Each front wheel of the mower is steered by a motor and a hollow reducer inside the swing arm's cup. This housing holds the two together and hangs them in the cup. Heights are from the reducer's seat, upward.

- Reducer: flange below the seat, twelve M3 on an 84 circle; body 74 h7, rising 25.5.
- Cup: face at 12, bore 108, room of 104 diameter above; six M4 threads on a 118 circle, the first at 30 degrees.
- Stator, glued in: 70 diameter, 10 long, from 38 up; its windings are 66 across and overhang by 5.
- Encoder plate at 55: three M3 on a 77 circle.
- A turning band surrounds the lower end: bore 130, upper edge at 8. Water must not pass between them.
- Two 8 mm stop pins point down at radius 56.8, 55 degrees to either side of straight outward.

The wheel brings a tilting moment of 180 N·m. We build 600 a year.

Reducer, stator and cup must share one axis, so a single turned piece carries all three seats. It is 6061-T6, which also leads the motor's heat into the arm, and is turned from hollow bar in two chuckings.

The lower flange is 129.2 mm across and 12 mm thick. It leaves 0.4 mm to the band. A groove 1.8 mm deep and 3.15 mm wide takes an O-ring of 2.5 mm cord, which the band squeezes to 2.2 mm. Above it a 3 mm spigot centres the housing in the cup.

The tilting moment loads the worst of the six M4 screws with about 4 × 180 / (6 × 0.118) = 1.0 kN, which they carry easily.

The upper barrel is 84 mm across. Its bore steps from 74.02 for the reducer to 68 and then to 70.05 for the stator. The 68 mm part clears the windings and leaves a ledge of 1 mm on which the stator stands. Threads and clearance holes are drilled in a jig, and the stop pins' seats are reamed.

The part in CadQuery (millimetres):

```python
"""Steering housing. z is the height above the floor, with the reducer's seat at 257; x points straight outward."""

import math
import cadquery as cq

UP = (0, 0, 1)
DOWN = (0, 0, -1)
SIDES = (1, -1)  # left, right
PITCH = {3: 0.5, 4: 0.7, 5: 0.8, 6: 1, 8: 1.25, 10: 1.5}
CLEAR = {3: 3.4, 4: 4.5, 5: 5.5, 6: 6.6, 8: 9, 10: 11}


def ring(d, count, z=0, start=0):
    """Points evenly round a circle of diameter d."""
    return [polar(d / 2, start + 360 * k / count, z) for k in range(count)]


def polar(r, degrees, z=0):
    return (r * math.cos(math.radians(degrees)), r * math.sin(math.radians(degrees)), z)


STEER_RANGE = 100
STEER_MOTOR_OD = 70
CAP_BACK = -73
FRONT_SEAT = 28
CUP_BASE = 269
BAND_R = 70
WAVE_SEAT = 257
STRAIN_WAVE_HOLLOW_PCD = 84  # flange bolt circle
STRAIN_WAVE_HOLLOW_BODY = 74  # body diameter, h7 where it rises from the seat
STEER_STACK = 295
POT_TOP = 312
POT_PILOT = 108
POT_PCD = 118
LEG_T = 20
LEG_SCREW_Y = 14
SEAL_R = 62.8
SEAL_Z = 261
SEAL_GROOVE = 3.15
POT_R = 64.6
LEG_X = FRONT_SEAT + CAP_BACK - LEG_T / 2
STOP_R, STOP_D = math.hypot(LEG_X, LEG_SCREW_Y), 8  # two pins meet the heads of the screws that hold the wheel's leg under the turning band
STOP_ANGLE = 180 - STEER_RANGE - math.degrees(math.asin(LEG_SCREW_Y / STOP_R) + 2 * math.asin((STOP_D + 13.2) / 4 / STOP_R))
POT_PROFILE = [(STRAIN_WAVE_HOLLOW_BODY / 2 + 0.01, WAVE_SEAT, 0.5), (POT_R, WAVE_SEAT, 0.5), (POT_R, CUP_BASE, 0.5), (POT_PILOT / 2 - 0.03, CUP_BASE), (POT_PILOT / 2 - 0.03, CUP_BASE + 3, 0.5),
               (42, CUP_BASE + 3), (42, POT_TOP, 0.5), (STEER_MOTOR_OD / 2 + 0.025, POT_TOP, 0.5), (STEER_MOTOR_OD / 2 + 0.025, STEER_STACK), (34, STEER_STACK), (34, 284),
               (STRAIN_WAVE_HOLLOW_BODY / 2 + 0.01, 284)]
WAVE_HOLES = ring(STRAIN_WAVE_HOLLOW_PCD, 12, WAVE_SEAT)
POT_HOLES = ring(POT_PCD, 6, WAVE_SEAT, 30)
STOP_HOLES = [polar(STOP_R, s * STOP_ANGLE, WAVE_SEAT) for s in SIDES]
SENSE_HOLES = ring(77, 3, POT_TOP)


def facing(at, along):
    """The place of a screw or tool that enters at this point, its -z along the way."""
    return cq.Plane(origin=at, xDir=(1, 0, 0), normal=-cq.Vector(along)).location


def broken(profile):
    """A turned profile with its chamfers worked out: a third number breaks that corner."""
    points = []
    for before, here, after in zip([profile[-1], *profile], profile, [*profile[1:], profile[0]]):
        if len(here) == 2:
            points.append(here)
            continue
        for other in (before, after):
            step = here[2] / math.dist(here[:2], other[:2])
            points.append((here[0] + (other[0] - here[0]) * step, here[1] + (other[1] - here[1]) * step))
    return points


def turned(profile):
    """A piece revolved about z from (radius, z) points."""
    return cq.Workplane("XZ").polyline(broken(profile)).close().revolve(360, (0, 0, 0), (0, 1, 0))


def pilot(d, depth, kind):
    """Diameter and full-width depth of the drill that makes a hole."""
    if kind == "tap":
        return round(d - PITCH[d] + 0.01, 1), depth + 2.5 * PITCH[d]
    return (round(d - 0.2, 1), depth + 0.5) if kind == "ream" else (d, depth)


def drill(piece, points, along, d, depth, kind="plain"):
    """Cuts holes at these points in the piece, each with its drill's point."""
    core, deep = pilot(d, depth, kind)
    shape = [(0, 1), (d / 2, 1), (d / 2, -depth), (core / 2, -depth), (core / 2, -deep), (0, -deep - 0.3 * core)]
    tool = turned(list(dict.fromkeys(shape))).val()
    for p in points:
        piece = piece.cut(tool.moved(facing(p, along)))
    return piece


housing = turned(POT_PROFILE)
housing = drill(housing, WAVE_HOLES, UP, 3, 8, "tap")
housing = drill(housing, POT_HOLES, UP, CLEAR[4], 13)
housing = drill(housing, STOP_HOLES, UP, STOP_D - 0.03, 8.5, "ream")
housing = drill(housing, SENSE_HOLES, DOWN, 3, 7, "tap")

seal_groove = (
    cq.Workplane("XY", origin=(0, 0, SEAL_Z - SEAL_GROOVE / 2))
    .circle(BAND_R)
    .circle(SEAL_R)
    .extrude(SEAL_GROOVE)
)

result = housing.cut(seal_groove)
```
